Inside each side wall of a bench tester, a support must hold the removable deck. That makes 200 a year, and one shape should serve both sides.

Datum: the wall's inner face at rim height, midway between the deck's two screws; plus is towards the rear.

- Wall: 1.5 mm steel, straight from −120 to +119 mm.
- Deck: flat underside at rim height. Its M5 screws come down at ±110 mm, 8.5 mm from the wall, and reach 5.5 mm below it.
- Motor, left side only: it hangs under the deck and must rise straight up with it. It fills +26 to +90 mm and comes within 18 mm of the wall. Belt adjustment shifts it up to 7 mm either way.

For service the machine is laid on its back. Its 35 kg limit then puts at most 343 N across four screws, 86 N each.

A length of 25 × 5 mm steel angle does this job with a saw, a mill and a tap. One leg lies against the wall for welding, and the other carries the deck at rim height.

At 236 mm the rail ends at ±118 mm. That stays on the straight part of the wall whichever way round it is fitted, so one shape serves both sides.

The M5 threads run through the full 5 mm, about six turns, and the screws fill them. On its back, the machine presses each screw against the thread's wall with 86/(5 × 5) = 3.4 MPa.

A plain 25 mm leg would overlap the motor's path by 7 mm. I mill a notch 11 mm deep, which leaves 14 mm of leg and 4 mm of clearance. The notch runs from +18 to +98 mm, because belt adjustment can put the motor anywhere from +19 to +97 mm. On the right it does nothing.

CAD program (CadQuery, mm):

```python
"""Deck rail. One shape serves both sides; on the left, its notch lets the deck lift straight up.

Drawn upside down: Z points down from the deck's underside and Y away from the wall; X points to the rear on the left side, to the front on the right.
"""

import cadquery as cq

SHEET = 1.5
WIDTH = 422
INNER_X = WIDTH / 2 - SHEET
DECK_ANGLE = (25, 5)
DECK_RAIL_L = 236
MOTOR_NOTCH, MOTOR_NOTCH_R, MOTOR_NOTCH_X = (80, 11), 6, 58  # in the deck rail: the table's motor rises through it with the deck
DECK_SCREW_X = 201
DECK_SCREW_SPAN = 220

DECK_RAIL_HOLES = [(i * DECK_SCREW_SPAN / 2, INNER_X - DECK_SCREW_X) for i in (-1, 1)]


def angle_rail(length, leg, thickness, holes, size):
    """Steel angle along X with its heel on the axis, tapped through the level leg."""
    return (
        cq.Workplane("YZ")
        .polyline([(0, 0), (leg, 0), (leg, thickness), (thickness, thickness), (thickness, leg), (0, leg)])
        .close()
        .extrude(length / 2, both=True)
        .copyWorkplane(cq.Workplane("XY", origin=(0, 0, thickness)))
        .pushPoints(holes)
        .hole(size, thickness)
    )


leg, thickness = DECK_ANGLE
notch = (
    cq.Workplane("XY")
    .box(MOTOR_NOTCH[0], 2 * MOTOR_NOTCH[1], thickness, centered=(True, True, False))
    .edges("|Z")
    .fillet(MOTOR_NOTCH_R)
    .translate((MOTOR_NOTCH_X, leg, 0))
)
rail = angle_rail(DECK_RAIL_L, leg, thickness, DECK_RAIL_HOLES, 5).cut(notch)

result = rail
```
